- Lowest link of a take-out robot's arm. Air in it swings a gripper plate through 90 degrees. Datum: middle of its top face.
- Above: a 50 x 50 block with four M5 screws on 38 x 38, and a 40 mm plug reaching 4 mm down, with a 40 x 2 O-ring round its top. Air for the piston's top comes through the plug.
- Piston: for a 40 mm bore, 15 mm high, 47.8 mm stroke, with a magnet that two reed switches on one side must sense.
- Rod: 14 mm, on the centreline, with a 14 x 22 x 5 seal and a bush of 16 mm outside, 10 long.
- Gripper plate: lugs 31 mm wide on a 10 mm pin, 25 mm in front and 175 mm below.
- Two M5 stop bolts end each swing: 22 mm above the pin, and 25 mm behind it.
- Air: 7 bar at most, M5 elbow at the back.
- Right side: the reed switches, 4 mm wide and 3 mm deep, each with an M3 screw 8 mm beside it; and a coupler block on two M4 screws, 30 mm below the datum, 17 mm in front of it and 20 mm behind.
- Load from the gripper: 18 N m about the pin, 240 N on it.
- 150 a year.

Cylinder and pivot must stay in line, so I mill both from one bar of 6061. The body is 50 mm wide, 184 mm high and 59 mm deep over the fork. Aluminium is light at the arm's tip and lets the switches sense the magnet.

The bore is 70 mm deep: 4 for the plug, 15 for the piston, 47.8 for the stroke and 1.6 spare at each end, so the stop bolts take the blow. Bore, seal seat, circlip groove and bush seat are cut from the top in one set-up, which keeps them concentric.

Two grooves for the reed switches leave 2.4 mm of wall. At 7 bar that sees 0.7 x 20 / 2.4 = 6 MPa.

Below, a 31.2 mm fork takes the lugs with 0.2 mm of play. Its ears are 9.4 mm thick, enough for the pin and for the M5 stop bolts in their middle. Hard anodising gives the piston a surface to run on; the outside is painted.

CAD program (CadQuery, mm):

```python
"""Wrist body."""

import math
import cadquery as cq

PITCH = {3: 0.5, 4: 0.7, 5: 0.8, 6: 1, 8: 1.25, 10: 1.5, 12: 1.75, 16: 2}
LEAD_IN = 0.5


def row(first, pitch, count):
    return [first + pitch * k for k in range(count)]


def pair(middle, spacing):
    return middle - spacing / 2, middle + spacing / 2


WRIST_W, WRIST_L, WRIST_WAIST, WRIST_FORK, FORK_R = 50, 184, (116, 157, 11), (31.2, 121), 10.5
WRIST_SCREWS = [(x, y) for x in pair(0, 38) for y in pair(0, 38)]
WRIST_THREADS = [(-20, z) for z in row(-108, 11, 3)] + [(0, -95)]
BORE_D = 40
BORE_L = 70
SEAL = (22, 5, 86)
ROD_BUSH = (16, 10)
SEAL_ROOM, SEAL_WASHER = 6, (16.1, 21.8, 0.5)  # a DIN 988 ring under a circlip closes the rod seal's groove
CIRCLIP_GROOVE = (23, 1.1)
CIRCLIP_Z = SEAL_ROOM + SEAL_WASHER[2] - SEAL[2]
PIVOT = (0, -25, -175)
PIVOT_D = 10
EAR_R = 9
LINK_L = 40
PIVOT_BORE = PIVOT_D + 0.04  # hard anodising closes it onto the pin
CRANK = (28, 20)  # the crank pin lies so far behind and below the pivot: the longer lever, 20 N m at 6 bar, holds the tool upright
CRANK_PIN = (0, PIVOT[1] + CRANK[0], PIVOT[2] - CRANK[1])
LINK_LEAN = math.degrees(math.asin(CRANK_PIN[1] / LINK_L))
ROD_PIN = (0, 0, CRANK_PIN[2] + LINK_L * math.cos(math.radians(LINK_LEAN)))
STROKE = PIVOT[2] + CRANK[0] + math.sqrt(LINK_L ** 2 - (PIVOT[1] + CRANK[1]) ** 2) - ROD_PIN[2]
PISTON_Z = 1.6 - BORE_L  # the stop bolts end the swing, and the piston stays so far from both ends of its bore
CAP_RING = (45, 1.55)
MAGNET = (26, 36, 3)
AIR_RELIEF = (34, 1)  # a recess in the bore's floor: diameter, depth
REED_ZS = [round(PISTON_Z + MAGNET[2] / 2 + rise) for rise in (0, STROKE)]
REED_SCREW_Y = 8
GROOVE_YS = pair(0, 12)
GROOVE = (4.2, 3)
GROOVE_TOP = -3
LOWER_PORT_Z = -75
STOP_BOLT = (5, 20, 8, 3.5, 3)
STOP_BOLT_XS = pair(0, (WRIST_W + WRIST_FORK[0]) / 2)
COUPLER_Z = -30
COUPLER_SCREW_YS = (-17, 20)


def bore(face, points, d, depth):
    """Cylinders that run into the part from a workplane that faces out of it."""
    return face.pushPoints(points).circle(d / 2).extrude(-depth)


def tapped(face, points, m, depth):
    # the core hole goes three pitches further
    core = bore(face, points, round(m - PITCH[m], 1), depth + 3 * PITCH[m])
    return bore(face, points, m, depth).union(core)


half, (shoulder, neck, slim), nose = WRIST_W / 2, WRIST_WAIST, PIVOT[1] - EAR_R

top = cq.Workplane("XY")
side = cq.Workplane("YZ", origin=(half, 0, 0))
front = cq.Workplane("XZ", origin=(0, -half, 0))
back = cq.Workplane(cq.Plane((0, half, 0), (1, 0, 0), (0, 1, 0)))
bottom = cq.Workplane(cq.Plane((0, 0, -WRIST_L), (1, 0, 0), (0, 0, -1)))

# corners (y, z, radius)
corners = [
    (-half, 0, 0),
    (half, 0, 0),
    (half, -shoulder, 0),
    (slim, -neck, 20),
    (slim, -WRIST_L, 3),
    (nose, -WRIST_L, EAR_R),
    (nose, PIVOT[2] + 4, 8),
    (-half, PIVOT[2] + 13, 11),
]
body = (
    cq.Workplane("YZ", origin=(-half, 0, 0))
    .polyline([(y, z) for y, z, _ in corners])
    .close()
    .extrude(WRIST_W)
)
for y, z, radius in corners:
    if radius:
        body = body.edges(cq.selectors.NearestToPointSelector((0, y, z))).fillet(radius)

fork = (
    cq.Workplane("XY")
    .box(WRIST_FORK[0], half - nose, WRIST_L + 20 - WRIST_FORK[1], centered=(True, False, False))
    .edges("|Y")
    .fillet(FORK_R)
    .translate((0, nose, -WRIST_L - 20))
)
body = body.cut(fork)

# the stepped bore: radius, z
relief_z = -BORE_L - AIR_RELIEF[1]
bush_z = -SEAL[2] - ROD_BUSH[1]
rod_r = (ROD_BUSH[0] - 0.3) / 2
cylinder = (
    cq.Workplane("XZ")
    .polyline([
        (0, 0),
        (CAP_RING[0] / 2, 0),
        (CAP_RING[0] / 2, -CAP_RING[1]),
        (BORE_D / 2 + LEAD_IN, -CAP_RING[1]),
        (BORE_D / 2, -CAP_RING[1] - LEAD_IN),
        (BORE_D / 2, -BORE_L),
        (AIR_RELIEF[0] / 2, -BORE_L),
        (AIR_RELIEF[0] / 2, relief_z),
        (SEAL[0] / 2 + LEAD_IN, relief_z),
        (SEAL[0] / 2, relief_z - LEAD_IN),
        (SEAL[0] / 2, CIRCLIP_Z + CIRCLIP_GROOVE[1]),
        (CIRCLIP_GROOVE[0] / 2, CIRCLIP_Z + CIRCLIP_GROOVE[1]),
        (CIRCLIP_GROOVE[0] / 2, CIRCLIP_Z),
        (SEAL[0] / 2, CIRCLIP_Z),
        (SEAL[0] / 2, -SEAL[2]),
        (ROD_BUSH[0] / 2 + LEAD_IN, -SEAL[2]),
        (ROD_BUSH[0] / 2, -SEAL[2] - LEAD_IN),
        (ROD_BUSH[0] / 2, bush_z),
        (rod_r, bush_z),
        (rod_r, -WRIST_FORK[1] - 5),
        (0, -WRIST_FORK[1] - 5),
    ])
    .close()
    .revolve(360, (0, 0, 0), (0, 1, 0))
)
body = body.cut(cylinder)
body = body.cut(tapped(top, WRIST_SCREWS, 5, 12))

# the pivot's bore, chamfered at its mouth
body = body.cut(bore(side, [PIVOT[1:]], PIVOT_BORE, WRIST_W))
body = body.cut(
    cq.Solid.makeCone(
        PIVOT_BORE / 2 + LEAD_IN,
        PIVOT_BORE / 2,
        LEAD_IN,
        cq.Vector(half, PIVOT[1], PIVOT[2]),
        cq.Vector(-1, 0, 0),
    )
)

# the lower port
body = body.cut(bore(back, [(0, LOWER_PORT_Z)], 5, 6) if back.plane.yDir.z > 0 else bore(back, [(0, -LOWER_PORT_Z)], 5, 6))
body = body.cut(bore(back, [(0, LOWER_PORT_Z)], 4.2, half) if back.plane.yDir.z > 0 else bore(back, [(0, -LOWER_PORT_Z)], 4.2, half))

# for the reed switches
grooves = (
    side.pushPoints([(y, -WRIST_L) for y in GROOVE_YS])
    .slot2D(2 * (WRIST_L + GROOVE_TOP), GROOVE[0], 90)
    .extrude(-GROOVE[1])
)
body = body.cut(grooves)

# the stop bolts
body = body.cut(tapped(front, [(x, PIVOT[2] + 22) for x in STOP_BOLT_XS], STOP_BOLT[0], 12))
body = body.cut(tapped(bottom, [(x, 0) for x in STOP_BOLT_XS], STOP_BOLT[0], 18))

body = body.cut(tapped(side, WRIST_THREADS, 3, 5.5))
reed_screws = [(y + math.copysign(REED_SCREW_Y, y), z) for y, z in zip(GROOVE_YS, REED_ZS)]
body = body.cut(tapped(side, reed_screws, 3, 5.5))
body = body.cut(tapped(side, [(y, COUPLER_Z) for y in COUPLER_SCREW_YS], 4, 7))

result = body
```
